- Leads a hand pump's outflow to its spout or back to the bottle. Holds the outlet check valve and a turning plug.
- Datum: pump axis (x = 0) and outlet height (z = 0), in mm.
- Block ports, push-in and sealed: z = 0, 12 bore, then 11.5 from x = 15.1 in to 9; z = −11, 7 bore, then 6.5 from x = 22.1 in to 17.
- Retaining fork: 2 thick, gap 9, at x = 28.5.
- Check valve: seat with 11.2 flange, x = 9 to 10.5, and 8.2 spigot to x = 15; 6 mm ball lifting 1.5; spring 5.2 across, ending at x = 29.5.
- Plug: upright at x = 40.5, taper 1 in 5, 10.3 across at z = −16, wider upwards to z = 9.3; drawn down with 57 N.
- Spout tube: 6.5 outside, 4 bore, from x = 52; its nut has M12 x 1 thread from x = 55 to 62.
- Water, ethanol, acetone, 0.5 bar, 121 °C steam. 8,000 yearly.

Every passage is wetted by water or solvent, and the shape has five openings on crossing axes. PFA resists the liquids and can be moulded round cores.

Each spigot seals on a 3 mm land, 11.7 and 6.7 mm across, 0.2 mm over its port. The land sits on a smaller step than the shank, so it slides freely through the outer bore and grips only at the end. One unsplit slide forms both lands, because a parting line there would leak.

Behind the shank a 9 mm neck takes the fork. Round the 6 mm spring pocket it leaves 1.5 mm of wall. Four ribs guide the ball.

The barrel is 26 mm tall with a 2 mm wall. The plug's 57 N wedges to about 380 N, or 0.37 N/mm² over the taper, and a hoop stress of 0.37 × 6.4/2 = 1.2 N/mm². The taper is bored after moulding, 0.04 mm under the plug, since a moulded bore would not be true enough to seal.

The part in build123d (millimetres):

```python
"""Valve body. Its origin lies on the pump's axis, at the outlet's height. As moulded, the taper has stock for boring."""

from build123d import *

CUT = Mode.SUBTRACT
DRAFT = 0.6  # degrees
PLAY = 0.4  # on the diameter, between mouldings
GRIP = 0.2  # interference of push fits that seal
OUTLET_Z = 254
RETURN_Z = 243
OUTLET_D, OUTLET_X, BORE_D = 12, 9, 4
RETURN_D = 7
RETURN_PORT_X = 17
NOTCH_W = 4
BALL_D = 6
CHAMBER_D = 8
STAR_FIN = 1.2
SEAT_FLANGE = 1.5
SEAT_L = 6
CHAMBER_X, POCKET_D, POCKET_X = 26.5, 6, 29.5
PLUG_X, BARREL_Z, BARREL_TOP = 40.5, 238, 264
PLUG_D, PLUG_TAPER, BARREL_WALL = 10, 0.2, 2  # taper 1 in 5, as on PTFE stopcocks
PLUG_GRIP = 0.04
PLUG_Z = 236.5
LAND_STEP, LAND_LEAD, LAND_L, PRISE_H = 0.5, 1.6, 3, 0.8  # each spigot seals on a land, a step under its shank
OUTLET_LAND_X, RETURN_LAND_X = (x + LAND_LEAD + LAND_L for x in (OUTLET_X + SEAT_FLANGE, RETURN_PORT_X + 0.5))
RETURN_BORE = 3.5
CLIP_NECK_D = 9
CLIP_X = 28.5
NIPPLE_D, NIPPLE_X, NOSE_L, NOSE_D, TUBE_X = 12, 62, 3.5, 8.5, 52
TUBE_D = 6.5
UP = (Align.CENTER, Align.CENTER, Align.MIN)


def rod(d, start, end, plane=Plane.XY, d_end=None, mode=Mode.ADD):
    """A cylinder or cone along the plane's normal."""
    with Locations(plane.offset(start)):
        if d_end is None:
            return Cylinder(d / 2, end - start, align=UP, mode=mode)
        return Cone(d / 2, d_end / 2, end - start, align=UP, mode=mode)


def across(z):
    """The plane of a hole along x at that height."""
    return Plane((0, 0, z), x_dir=(0, 1, 0), z_dir=(1, 0, 0))


def guide_ribs(plane, start, end):
    """Four ribs that centre a ball in its chamber."""
    with BuildSketch(plane.offset(start)) as ribs:
        with PolarLocations((BALL_D + PLAY) / 2, 4):
            Rectangle(STAR_FIN, STAR_FIN, align=(Align.MIN, Align.CENTER))
    return extrude(ribs.sketch, end - start, taper=DRAFT)


def plug_d(z):
    """Diameter of the taper at that height above the bench."""
    return PLUG_D + (z - PLUG_Z) * PLUG_TAPER


def barrel_d(z):
    return plug_d(z) - PLUG_GRIP


stock = 0

barrel, main, back = Plane((PLUG_X, 0, -OUTLET_Z)), across(0), across(RETURN_Z - OUTLET_Z)
mouth, groove, nose = OUTLET_X + SEAT_FLANGE, CLIP_X - 0.05, NIPPLE_X + NOSE_L
with BuildPart() as body:
    rod(plug_d(BARREL_Z) + 2 * BARREL_WALL, BARREL_Z, BARREL_TOP, barrel, plug_d(BARREL_TOP) + 2 * BARREL_WALL)
    # Outlet and return spigots, and the clip's neck
    for d, step, end, plane in ((OUTLET_D, OUTLET_LAND_X, groove, main), (RETURN_D, RETURN_LAND_X, PLUG_X, back)):
        land = d - LAND_STEP + GRIP
        rod(land - 0.7, step - LAND_L - LAND_LEAD, step - LAND_L, plane, land)
        rod(land, step - LAND_L, step, plane)
        rod(land, step, step + 0.5, plane, d)
        rod(d, step + 0.5, end, plane)
    rod(CLIP_NECK_D, groove, PLUG_X, main)
    # Nipple, whose nose the nut closes on the tube
    rod(CLIP_NECK_D + 1.5, PLUG_X, TUBE_X, main)
    rod(NIPPLE_D, TUBE_X, NIPPLE_X, main)
    rod(NIPPLE_D - 1.5, NIPPLE_X, nose, main, NOSE_D)
    # Passages
    rod(barrel_d(BARREL_Z) - stock, BARREL_Z, BARREL_TOP, barrel, barrel_d(BARREL_TOP) - stock, CUT)
    rod(CHAMBER_D, mouth, OUTLET_X + SEAT_L, main, mode=CUT)
    rod(CHAMBER_D, OUTLET_X + SEAT_L, CHAMBER_X, main, CHAMBER_D - 0.3, CUT)
    guide_ribs(main, CHAMBER_X, OUTLET_X + SEAT_L + 0.5)
    rod(POCKET_D, mouth, POCKET_X, main, mode=CUT)
    rod(BORE_D + 0.2, POCKET_X, PLUG_X, main, BORE_D - 0.1, CUT)
    rod(BORE_D, PLUG_X, TUBE_X, main, BORE_D + 0.3, CUT)
    rod(TUBE_D - 0.3, TUBE_X, nose, main, TUBE_D - 0.05, CUT)
    rod(TUBE_D - 0.1, nose - 1, nose, main, TUBE_D + PLAY, CUT)
    rod(RETURN_BORE + 0.5, RETURN_PORT_X, PLUG_X, back, RETURN_BORE, CUT)
    # Notches for prising out the seat
    with Locations((mouth, 0, 0)):
        Box(2 * PRISE_H, NOTCH_W, OUTLET_D, mode=CUT)

result = body.part
```
